- Drives the bronze wheel of a garden tiller's gearbox, 45:1, in grease.
- Datum: z along the shaft, z = 0 level with the wheel's axis, 41.42 mm away.
- Wheel: 45 teeth, module 1.5, 20° pressure angle, pitch diameter 67.84, 10 mm wide, throated for a right-hand single-start thread of 15 mm pitch diameter.
- Lower bearing: bore 8, from z = −31 to −24. Upper bearing: bore 10, from z = 61 to 70; it takes the thrust.
- Lip seal on a 10 mm track from z = 73 to 80.
- Input: a wound flexible shaft with a 5 mm square end that enters 10 mm deep from the top at z = 84.
- 17,000 rpm at load, 24,000 idling; 0.8 Nm and 740 N of thrust when a stone catches.
- 50,000 a year.

High sliding speed against bronze calls for a hard, smooth thread on a tough core, so this is 16MnCr5, turned, case hardened, ground on the journals and polished on the flanks.

The thread is 30 mm long, 18 mm across its tips and 11.25 mm at its root. Beside it the shaft drops to 11 mm, just under the root, so the cutting tool runs out freely. Above z = 24 it thickens to 13 mm, which makes the shoulder for the upper bearing. The 11 mm part ends in the shoulder for the lower one. Both journals are 0.01 mm over the bearing bore for a light press.

The input socket is a 5.1 mm square, broached 10 mm deep. A 5.2 mm pilot hole goes 3 mm deeper and gives the broach's chips somewhere to go. Across the socket's corners 1.4 mm of wall is left in the 10 mm journal.

CAD program (CadQuery, mm):

```python
"""Worm shaft."""

from math import asin, cos, degrees, pi, radians, tan
import cadquery as cq

MODULE = 1.5
WORM_D = 15
PRESSURE = 20
HELIX = degrees(asin(MODULE / WORM_D))
LEAD = round(pi * MODULE / cos(radians(HELIX)), 3)
THREAD_L, RELIEF_D, RELIEF_TOP, WORM_BODY_D, WORM_TOP = 30, 11, 24, 13, 84
FOOT_BEARING = (8, 22, 7, -31)
HEAD_BEARING = (10, 30, 9, 61)
PRESS_FIT = 0.01
SQUARE = 5
SOCKET_DEEP = 10
PILOT_D = 5.2
PILOT_DEEP = 13


def slope(angle):
    return tan(radians(angle))


def turned(*profile):
    """A solid of revolution about Z through (radius, z)."""
    return cq.Workplane("XZ").polyline(profile).close().revolve(360, (0, 0), (0, 1))


def worm_profile(stock=0):
    """(radius, z) from the foot upward, with grinding stock on the journals."""
    foot = (FOOT_BEARING[0] + PRESS_FIT) / 2 + stock
    head = (HEAD_BEARING[0] + PRESS_FIT) / 2 + stock
    tip, half = WORM_D / 2 + MODULE, THREAD_L / 2
    low, shoulder = FOOT_BEARING[3], FOOT_BEARING[3] + FOOT_BEARING[2]
    return [
        (foot - stock - 0.6, low),
        (foot, low + 0.6 + stock),
        (foot, shoulder),
        (RELIEF_D / 2, shoulder),
        (RELIEF_D / 2, -half),
        (tip, -half),
        (tip, half),
        (RELIEF_D / 2, half),
        (RELIEF_D / 2, RELIEF_TOP),
        (WORM_BODY_D / 2, RELIEF_TOP),
        (WORM_BODY_D / 2, HEAD_BEARING[3]),
        (head, HEAD_BEARING[3]),
        (head, WORM_TOP - 2 - 2.5 * stock),
        (head - stock - 0.8, WORM_TOP),
    ]


# the flanks are polished after hardening, not thread-ground
root, tip = WORM_D / 2 - 1.25 * MODULE, WORM_D / 2 + MODULE + 0.2
floor, mouth = 0.5, 0.5 + (tip - root) * slope(PRESSURE)
turn = (
    cq.Workplane("XZ")
    .polyline([(root, -floor), (tip, -mouth), (tip, mouth), (root, floor)])
    .close()
    .sweep(cq.Wire.makeHelix(LEAD, LEAD, root), isFrenet=True, transition="transformed")
)

worm = turned((0, FOOT_BEARING[3]), *worm_profile(), (0, WORM_TOP))
for k in range(-4, 4):
    worm = worm.cut(turn.translate((0, 0, k * LEAD)))

socket = (
    cq.Workplane("XY", origin=(0, 0, WORM_TOP))
    .rect(SQUARE + 0.1, SQUARE + 0.1)
    .extrude(-SOCKET_DEEP)
)
pilot = turned(
    (0, WORM_TOP - PILOT_DEEP - PILOT_D / 2 / slope(70)),
    (PILOT_D / 2, WORM_TOP - PILOT_DEEP),
    (PILOT_D / 2, WORM_TOP),
    (0, WORM_TOP),
)

result = worm.cut(socket).cut(pilot)
```
